A thin sheet cover on the front of a robot's arm is to lie flat and stay quiet when the arm moves at 2 m/s. Design what clamps it.

Measure from the cover's lower edge and centreline. The cover is 2 mm aluminium, 1,045 long, with a flat front 116 wide and sides folded back to a depth of 132. Behind it is the arm's 8 mm aluminium wall, with M5 threads at ±12 across and at heights of 45, 305, 565 and 825. A valve housing begins at 875 and must not be touched. The load is only the cover's own shaking. The clamp faces the operator, so it should look tidy, and it rides on the arm, so keep it light. Each robot has one, 120 a year.

Screws alone would press the sheet down at eight small points, 260 mm apart. A continuous strip under the heads works as one long washer. At 2 mm thick it presses only near the screws, but between them it doubles the sheet's stiffness over its own width. What keeps the cover from lifting there is its folded sides: they give it about 1,500,000 mm⁴, against 77 mm⁴ for the flat front alone, so its own shaking hardly bends it over 260 mm.

It is 44 mm wide, which takes both rows of screws with 10 mm of edge beyond them and stays well inside the flat front. At 870 mm long it stops 5 mm below the valve housing. The eight 5.5 mm holes follow the threads in the arm.

The material is 2 mm aluminium 5052-H32, the same metal as the cover, so there is no corrosion between them, and it weighs about 0.2 kg. With M5 x 10 screws, strip and cover take 4 mm and leave 6 mm in the arm's wall. Screws with so short a grip work loose when shaken, so they go in with thread lock. It is laser-cut flat with 3 mm corners and powder-coated.

CAD program (CadQuery, mm):

```python
"""Cover strip. Holds the cover flat on the arm."""

import cadquery as cq


def row(first, pitch, count):
    return [first + k * pitch for k in range(count)]


CLEAR = {3: 3.2, 4: 4.5, 5: 5.5, 6: 6.6, 8: 9, 10: 11, 12: 13.5, 16: 17.5, 20: 22}
SHEET = 2
COVER_STRIP, COVER_SCREWS = (44, 870), [(x, z) for x in (-12, 12) for z in row(45, 260, 4)]


result = (
    cq.Workplane("XY")
    .box(*COVER_STRIP, SHEET, centered=(True, False, False))
    .edges("|Z")
    .fillet(3)
    .faces(">Z")
    .workplane(origin=(0, 0, SHEET))
    .pushPoints(COVER_SCREWS)
    .hole(CLEAR[5])
)
```
